This gear drives the output wheel of a small servo and carries the second highest torque in the train. It turns free on a fixed 1.5 mm pin.

Heights from its underside; mm.

- Drives a 25-tooth wheel, module 0.6, shift -0.045, tips 16.05, face 0 to 4.1, centre 11 away. Reduction 2.27:1. That wheel's hub above it is 6.8 across.
- Driven by a 9-tooth pinion, module 0.4, shift +0.6, tips 4.77, from 4.1 to 8.8, centre 9 away on the opposite side. Reduction 3.89:1. Between 0 and 4.1 that gear is up to 8.8 across.
- Another gear on the pin ends 0.05 below.
- A fixed boss round the pin comes down to 7.4; a rib 8.6 long crosses it down to 7.8.
- 0.24 N m at stall, 95 rpm, greased.
- Make 100,000 a year.

At stall the small toothing pushes with 73 N (0.24 N m at its 3.3 mm pitch radius), and I estimate 87 MPa at its roots. Acetal would yield at about 68, so the gear is moulded in glass-filled nylon, good for about 110.

Eleven teeth of module 0.6 with a +0.4 shift form the pinion, 8.2 mm across. It is 4.6 mm long, which covers the output wheel's face and lifts the upper wheel 0.5 mm clear of it. The upper wheel has 35 teeth, a 4.2 mm face and 14.8 mm tips, and so passes the output's hub by 0.2 mm.

A dish 9.6 mm wide and 1.5 mm deep in the top takes in the fixed boss and rib, so the pin is held close to the load. Both toothings lie in one mould half and run true to each other. The bore is reamed to 1.53 mm.

The part in CadQuery (millimetres):

```python
"""Third gear."""

from math import acos, atan2, cos, hypot, pi, radians, sin, tan
import cadquery as cq

DRAFT = 0.5
BLEND = 0.3  # inside corners
LEAD_IN = 0.3
STACK_GAP = 0.5  # between faces of gears on different axes; half of it is left when they float toward each other
SECOND_MESH = dict(
    module=0.4, centres=9, teeth=(9, 35), shifts=(0.6, -0.06), tips=(4.77, 14.8), thinning=(0.03, 0.07), root_room=(0.25, 0.2)
)
OUTPUT_MESH = dict(
    module=0.6, centres=11, teeth=(11, 25), shifts=(0.4, -0.045), tips=(8.2, 16.05), thinning=(0.03, 0.03), root_room=(0.25, 0.2)
)
PINION, WHEEL = 0, 1
PRESSURE_ANGLE = 20
PIN_D = 1.5
GEAR_BORE = PIN_D + 0.03  # reamed, since the pins are bought ground
THIRD_FACE = 4.2
OUTPUT_FACE = 4.1
THIRD_PINION_H = OUTPUT_FACE + STACK_GAP
THIRD_DISH_D, THIRD_DISH_DEPTH = 9.6, 1.5


def polar(radius, angle):
    return radius * cos(angle), radius * sin(angle)


def teeth(z, mesh, gear):
    """The outline of a stage's pinion or wheel at height z: involute flanks, fully round roots, and a tooth on +X."""
    module, count, alpha = mesh["module"], mesh["teeth"][gear], radians(PRESSURE_ANGLE)
    pitch, step = module * count / 2, 2 * pi / count
    base, tip = pitch * cos(alpha), mesh["tips"][gear] / 2
    root = mesh["centres"] - mesh["tips"][1 - gear] / 2 - mesh["root_room"][gear] * module
    thickness = module * (pi / 2 + 2 * mesh["shifts"][gear] * tan(alpha) - mesh["thinning"][gear])

    def roll(radius):
        return tan(acos(min(base / radius, 1)))

    def half_tooth(radius):
        return thickness / (2 * pitch) + tan(alpha) - alpha - roll(radius) + atan2(roll(radius), 1)

    round_r = 0
    for _ in range(10):  # the round grows until it touches both flanks
        round_r = base * (step / 2 - half_tooth(root + round_r))
    start = max(roll(root + round_r) - round_r / base, 0)
    radii = [base * hypot(1, start + (roll(tip) - start) * k / 6) for k in range(7)]

    outline = cq.Workplane("XY", origin=(0, 0, z)).moveTo(*polar(radii[0], -half_tooth(radii[0])))
    for k in range(count):
        middle = k * step
        rising = [polar(r, middle - half_tooth(r)) for r in radii]
        falling = [polar(r, middle + half_tooth(r)) for r in reversed(radii)]
        outline = (
            outline.spline(rising[1:], includeCurrent=True)
            .threePointArc(polar(tip, middle), falling[0])
            .spline(falling[1:], includeCurrent=True)
            .threePointArc(polar(root, middle + step / 2), polar(radii[0], middle + step - half_tooth(radii[0])))
        )
    return outline.close()


def pinion(z, mesh):
    return teeth(z, mesh, PINION)


def wheel(z, mesh):
    return teeth(z, mesh, WHEEL)


top = THIRD_PINION_H + THIRD_FACE
result = (
    pinion(0, OUTPUT_MESH)
    .extrude(THIRD_PINION_H)
    .union(wheel(THIRD_PINION_H, SECOND_MESH).extrude(THIRD_FACE))
    .faces(">Z")
    .workplane(origin=(0, 0, 0))
    .circle(THIRD_DISH_D / 2)
    .cutBlind(-THIRD_DISH_DEPTH, taper=4 * DRAFT)
    .edges(cq.selectors.NearestToPointSelector((0, 0, top - THIRD_DISH_DEPTH)))
    .fillet(BLEND)
    .faces("<Z")
    .workplane(origin=(0, 0, 0))
    .hole(GEAR_BORE)
    .edges(cq.selectors.NearestToPointSelector((0, 0, 0)))
    .chamfer(LEAD_IN)
)
```
